- Job: keep the foot of a 9 kg battery from sliding on the floor of a tracked robot's hull. The battery is lifted out upward.
- Datum: centre of the battery's foot, on the floor; x along its long side.
- Battery: 180 × 120 mm, upright edges rounded to 5 mm.
- Two pillars for the hold-down strap, 12 mm across with M6 threads in their ends, stand over x = ±100, y = 0. Their screws come up through the 3 mm floor.
- Shock: allow 3 g in any horizontal direction, 265 N.
- Room: a rib's edge at x = -111; screw heads at y = -66.7, near x = 34, from 5 mm above the floor.
- Dry, inside a sealed hull. One per robot, 100 a year.

A closed frame stops the battery on all four sides and needs no fixings beyond the pillars' own screws, which clamp it to the floor. It is cut by laser from 8 mm 6061 plate, and the two 6.6 mm screw holes are drilled.

The opening is 181 × 121 mm, 0.5 mm clear all round, so the pack drops in easily.

The long rails are only 5.5 mm wide, because screw heads stand 66.7 mm from the centre and the frame must end at 66. Under 265 N spread along a rail, the moment at its ends is 265 × 181 / 12 = 4.0 N m. On a section of 8 × 5.5 mm that gives 99 MPa, well under the alloy's yield of about 275.

The end rails are 17 mm wide and give the 12 mm pillars a full seat. They finish at 107.5 mm, 3.5 mm short of the rib.

The part in FreeCAD (millimetres):

```python
"""Battery frame. Stops the battery's foot on all four sides"""

import FreeCAD as App
import Part
from FreeCAD import Vector

PLATE_T = 8
BATTERY = (180, 120, 205)
STRAP_HOLE = 100
M6_CLEAR = 6.6


def block(x, y, z, r=None):
    """A box between pairs of coordinates; r rounds its upright edges."""
    box = Part.makeBox(x[1] - x[0], y[1] - y[0], z[1] - z[0], Vector(x[0], y[0], z[0]))
    if r:
        upright = [e for e in box.Edges if abs(e.Vertexes[0].Z - e.Vertexes[1].Z) > 1e-6]
        box = box.makeFillet(r, upright)
    return box


def drill(points, d, z, depth):
    """Round holes going down from height z."""
    return [Part.makeCylinder(d / 2, depth, Vector(px, py, z - depth)) for px, py in points]


STRAP_SCREWS = [(s * STRAP_HOLE, 0) for s in (-1, 1)]
STRAP_X = STRAP_HOLE + 7.5

x, y = BATTERY[0] / 2 + 0.5, BATTERY[1] / 2 + 0.5
part = block((-STRAP_X, STRAP_X), (-y - 5.5, y + 5.5), (0, PLATE_T), r=12)
part = part.cut(block((-x, x), (-y, y), (0, PLATE_T)))
for hole in drill(STRAP_SCREWS, M6_CLEAR, PLATE_T, PLATE_T):
    part = part.cut(hole)

result = part.removeSplitter()
Part.show(result)
```
